Please design the cover for the cable side of a robot's elbow fork. It keeps coolant out (IP65) and comes off for service. It is also the face that customers see.

Datum is the elbow axis on the fork's flat rim, x away from the shoulder, in mm. The rim's outline is a taut line round a circle of radius 67 at (0, 0) and one of radius 43 at (-134, 25). M4 threads stand at (7.3, 59.6), (57.4, -17.5), (-25.4, -54.4), (-107, -23), (-171, 31) and (-80, 60). The screw heads are 7 across and 4 high on 1 mm sealing washers, and must not stand out. A foam seal, 2 mm free and 1.4 mm when squeezed, lies on the rim. Leads inside may rise 5 mm above the rim, and the tongue of a steel cable bracket, at (-73, 25), rises 8 mm. 1,500 a year.

At 1,500 a year a mould pays for a shaped, coloured shell that needs no paint. The material is PC-ABS, with a 2.2 mm wall and 1.5° of draft.

The shell follows the rim's outline and is 10 mm deep. With the squeezed seal that leaves 9.2 mm inside, 4.2 mm more than the leads need and 1.2 mm more than the cable bracket. The outer edge is rounded to 6 mm, and the inner edge to match, so the wall stays even.

Each screw sits in a pocket 7.6 mm wide at its 2.3 mm floor. Washer and head end 2.7 mm below the flat face. The pockets cut into the rounded edge, and at (-171, 31) their lip is lowest, 0.6 mm above the head. Under each pocket a 7 mm stand-off reaches 1.4 mm past the rim and lands on the metal. It sets the seal's squeeze, and the screw's force passes through solid plastic and does not bend the shell.

Between the screws the outer face is plain, as nothing is fastened to it. A solid pad only 2 mm high would make the wall 4.2 mm thick there, nearly twice the rest, and leave sink marks on the face that customers see.

CAD program (build123d, mm):

```python
"""Arm cable cover. The origin is 395 from the elbow axis, toward the shoulder. z = 0 is the cover's own rim, 1.4 above the fork's, and z points outward."""

import math
from functools import cache
from build123d import *

UPPER_ARM = 395
FOREARM = 470  # length of the cut that arches a cover's top; this one is flat
CLEAR = {3: 3.4, 4: 4.5, 5: 5.5, 6: 6.6, 8: 9, 10: 11}
DRAFT = math.tan(math.radians(1.1))
MOULD_DRAFT = math.tan(math.radians(1.5))
GASKET = 1.4
STAND_OFF = {3: 5.6, 4: 7}


def polar(radius, angle, centre=(0, 0)):
    return centre[0] + radius * math.cos(math.radians(angle)), centre[1] + radius * math.sin(math.radians(angle))


def level(z):
    return Plane.XY.offset(z)


def across(x):
    return Plane.YZ.offset(x)


def outline(circles, grow=0.0):
    """The face that a taut band takes round circles (u, v, r), anticlockwise. A negative r is a hollow."""
    if len(circles) == 1:
        u, v, r = circles[0]
        return Face(Wire.make_circle(r + grow, Plane((u, v, 0))))
    rings = [(u, v, r + grow) for u, v, r in circles]
    normals = [math.degrees(math.atan2(b[1] - a[1], b[0] - a[0]) - math.acos((a[2] - b[2]) / math.dist(a[:2], b[:2])))
               for a, b in zip(rings, rings[1:] + rings[:1])]
    edges = []
    for k, (ring, then) in enumerate(zip(rings, rings[1:] + rings[:1])):
        turn = (normals[k] - normals[k - 1]) % 360 - (360 if ring[2] < 0 else 0)
        arc = [polar(ring[2], normals[k - 1] + turn * share, ring) for share in (0, 0.5, 1)]
        edges += [Edge.make_three_point_arc(*arc), Edge.make_line(arc[2], polar(then[2], normals[k], then))]
    return Face(Wire(edges))


def prism(plane, circles, start, end, grow=0.0, mode=Mode.ADD):
    """Extrudes an outline from plane(start) to plane(end)."""
    return extrude(plane(start) * outline(circles, grow), abs(end - start), dir=plane(end).origin - plane(start).origin, mode=mode)


def drafted(plane, circles, start, end, grow=0.0, draft=DRAFT, mode=Mode.ADD):
    """The same, narrowing toward the end."""
    return loft([plane(start) * outline(circles, grow), plane(end) * outline(circles, grow - abs(end - start) * draft)], ruled=True, mode=mode)


J3_SPOT = (UPPER_ARM, 0)
FORK_RIM = [(*J3_SPOT, 67), (261, 25, 43)]
ARM_COVER_SPOTS = [polar(60, angle, J3_SPOT) for angle in (83, -17, -115)] + [(288, -23), (224, 31), (315, 60)]
COVER_WALL, COVER_FLOOR = 2.2, 2.3
POCKET = {3: 6.2, 4: 7.6}  # round the screw heads
ARM_COVER_DEEP = 10


def cover_block(circles, deep, edge, vault, inset):
    """A drafted block with a rounded edge. Its top is flat, or arched across with the radius vault."""
    with BuildPart() as block:
        drafted(level, circles, 0, 2 * deep if vault else deep - inset, -inset, MOULD_DRAFT)
        if vault:
            prism(across, [(0, deep - vault, vault - inset)], 0, FOREARM, mode=Mode.INTERSECT)
        fillet(block.faces().sort_by(Axis.Z)[-1].edges(), edge - inset)
    return block.part


def cover(circles, deep, edge, spots, screw, vault=0):
    """A shell with a rounded edge. Each screw has a pocket, and a stand-off that sets the gasket's squeeze."""
    pocket = POCKET[screw] / 2
    with BuildPart() as room:
        add(cover_block(circles, deep, edge, vault, COVER_WALL))
        for spot in spots:
            drafted(level, [(*spot, pocket + 2.3)], 0, deep, draft=-MOULD_DRAFT, mode=Mode.SUBTRACT)
    with BuildPart() as shell:
        add(cover_block(circles, deep, edge, vault, 0))
        add(room.part, mode=Mode.SUBTRACT)
        for spot in spots:
            drafted(level, [(*spot, pocket)], COVER_FLOOR, deep, draft=-MOULD_DRAFT, mode=Mode.SUBTRACT)
            drafted(level, [(*spot, STAND_OFF[screw] / 2)], 0, -GASKET, draft=MOULD_DRAFT)
            drafted(level, [(*spot, CLEAR[screw] / 2)], COVER_FLOOR, -GASKET, draft=-MOULD_DRAFT, mode=Mode.SUBTRACT)
    return shell.part


@cache
def make_arm_cable_cover():
    return cover(FORK_RIM, ARM_COVER_DEEP, 6, ARM_COVER_SPOTS, 4)


result = make_arm_cable_cover()
```
